Design the piece between shin and foot in a humanoid robot's right ankle. It joins two crossed axes.

- Datum: the pitch axis, which runs sideways, at the middle of the ankle. The roll axis runs fore and aft, 10 mm lower.
- Pitch drum: its seat faces outward, 4.6 mm outside the middle. It has a 26 mm pilot bore, four M5 threads on a 38 mm circle, and a 5.5 mm dowel on that circle, standing out 4.9 mm.
- The shin's plate turns round this seat in a 62 mm opening; its outer face is 5.5 mm outside the middle.
- Roll drum: its seat faces backward, 51.9 mm ahead. It has a 14 mm pilot bore, four 4.5 mm holes on a 22 mm circle, and a 5.5 mm dowel standing out 5.9 mm.
- The foot's plate begins 50 mm ahead and turns round the roll seat in a 38 mm opening.
- Both axes must stay open for cables.
- Loads: 500 N with the robot on one foot, 58 N m in pitch, 27 N m in roll.
- 100 a year.

Two drum seats at right angles, each open on one side, lead to an L: a 9 mm plate beside the shin and a 7 mm plate behind the foot, milled as one from 7075-T6. A bolted corner would have to carry both torques through a few screws.

The side plate is lowest where it meets the front one, at 34 mm. There 58 N m plus 500 N × 49 mm make 82 N m, and 82,000 / (9 × 34² / 6) = 47 MPa. An 8 mm radius leads into that corner. The roll torque also twists the side plate there: 27 N m plus 500 N × 11 mm make 32.5 N m, and 32,500 / (0.28 × 34 × 9²) = 42 MPa in shear.

The front plate is loaded hardest, as the 82 N m twist it between its seat and the side plate. Without the help of the raised seat that is 82,000 / (0.29 × 34 × 7²) = 170 MPa in shear. 7075-T6 yields in shear at about 290 MPa, so the plate holds 1.7 times over.

Each seat is a raised shoulder with a short pilot, so both plates clear their neighbours by 1 mm. The pilots centre the drums, and holes for the dowels take the torque. Bores of 22 and 10 mm leave room for cables.

The pitch screws pass through from outside. The roll screws come from the drum, so the front plate is tapped M4. One of these threads lies in front of the side plate and ends blind in it.

The model, in OpenSCAD:

```openscad
// Ankle cross right.

$fn = 96;
eps = 0.01;

ANKLE_DROP = 10;  // the ankle's roll axis passes under its pitch axis
PITCH_4 = 0.7;
CLEAR_5 = 5.5;
LEAD_IN = 0.3;
SLIP = 0.04;  // play of pilots and bonded seats

JOINT_BEARING = [50, 66, 8];  // bore, outside, width
SMALL_JOINT_BEARING = [30, 42, 7];
PLATE = 9;
GAP = 1;
// bearing, pcd, screw hole, pilot, way, plate
BIG_HUB = [JOINT_BEARING, 38, CLEAR_5, 26, 22, PLATE];
SMALL_HUB = [SMALL_JOINT_BEARING, 22, 4, 14, 10, 7];
FLANGE = 26;
SMALL_FLANGE = 17;
POST_SHANK = 5.5;
POST_AT = 45;
POST_SEAT = -5.5;

OFFSET = 4.5;  // the shin's plate, PLATE thick, ends GAP short of this on the inner side
ANKLE_PITCH = [OFFSET - GAP - PLATE, 0, 0];
ANKLE_ROLL = [0, -50, -ANKLE_DROP];

front = -ANKLE_ROLL[1] - GAP;
side = GAP + PLATE - ANKLE_PITCH[0];
top = SMALL_FLANGE - ANKLE_DROP;
low = -SMALL_FLANGE - ANKLE_DROP;
root = front - SMALL_HUB[5];

function polar(radius, angle, about = [0, 0]) =
    [about[0] + radius * cos(angle), about[1] + radius * sin(angle)];

function circle_of(count, diameter, first = 0) =
    [for (k = [0 : count - 1]) polar(diameter / 2, first + 360 * k / count)];

function full_turn(angle) = angle - 360 * floor(angle / 360);

// The direction of the normal where the belt runs from wheel a to wheel b.
function belt_angle(a, b) =
    atan2(b[1] - a[1], b[0] - a[0])
    - acos((a[2] - b[2]) / norm([b[0] - a[0], b[1] - a[1]]));

// An outline laid anticlockwise round circles [x, y, radius] like a belt;
// a negative radius is a hollow, 0 a corner.
function wrapped(wheels) =
    let (n = len(wheels),
         out = [for (k = [0 : n - 1]) belt_angle(wheels[k], wheels[(k + 1) % n])])
    [for (k = [0 : n - 1])
        let (w = wheels[k],
             r = w[2],
             before = out[(k + n - 1) % n],
             after = out[k],
             turn = r > 0 ? full_turn(after - before) : -full_turn(before - after),
             steps = r == 0 ? 0 : ceil(abs(turn) / 360 * $fn))
        each r == 0
            ? [[w[0], w[1]]]
            : [for (i = [0 : steps]) polar(r, before + turn * i / steps, w)]];

module on_ankle_pitch() {
    translate(ANKLE_PITCH) rotate([180, -90, 0]) children();
}

module on_ankle_roll() {
    translate(ANKLE_ROLL) rotate([90, 0, 0]) rotate([0, 0, -90]) children();
}

module slab(outline, z0, z1) {
    translate([0, 0, z0]) linear_extrude(z1 - z0) polygon(outline);
}

module bore(d, z0, z1, spots = [[0, 0]]) {
    for (p = spots)
        translate([p[0], p[1], z0]) cylinder(d = d, h = z1 - z0);
}

module spigot(d, z0, z1) {
    rotate_extrude()
        polygon([[0, z0 - eps], [d / 2, z0 - eps], [d / 2, z1 - LEAD_IN],
                 [d / 2 - LEAD_IN, z1], [0, z1]]);
}

// Tapped holes that go down from the plane, with the drill's run-out.
module blind_thread(size, pitch, depth, spots) {
    bore(size, -depth, 0, spots);
    bore(size - pitch, -depth - 3 * pitch, 0, spots);
}

function hub_face(hub) = PLATE - hub[0][2] - 0.1;

// The shoulder and pilot by which a link takes a drum.
module drum_seat(hub) {
    face = hub_face(hub);
    translate([0, 0, -GAP]) cylinder(d = hub[0][0] + 1.5, h = face + GAP);
    spigot(hub[3] - SLIP, face, face + 2);
}

// The cable way, screw holes and post holes of a drum's seat.
module drum_seat_bores(hub, first = 0, posts = 4) {
    face = hub_face(hub);
    back = -GAP - hub[5];
    bore(hub[4], back - eps, face + 2 + eps);
    bore(hub[2], back - eps, face + eps, circle_of(4, hub[1], first));
    bore(POST_SHANK, POST_SEAT, face + eps, circle_of(posts, hub[1], first - POST_AT));
}

difference() {
    union() {
        on_ankle_pitch() {
            slab(wrapped([[0, 0, FLANGE], [top + 8, root, -8], [top, front, 0],
                          [low, front, 0], [low, root, 0]]),
                 -GAP - PLATE, -GAP);
            drum_seat(BIG_HUB);
        }
        on_ankle_roll() {
            slab(wrapped([[0, 0, SMALL_FLANGE], [-SMALL_FLANGE, -side, 0],
                          [SMALL_FLANGE, -side, 0]]),
                 -GAP - SMALL_HUB[5], -GAP);
            drum_seat(SMALL_HUB);
        }
    }
    on_ankle_pitch() drum_seat_bores(BIG_HUB);
    on_ankle_roll() {
        drum_seat_bores(SMALL_HUB);
        blind_thread(4, PITCH_4, 9, [[0, -SMALL_HUB[1] / 2]]);
    }
}
```
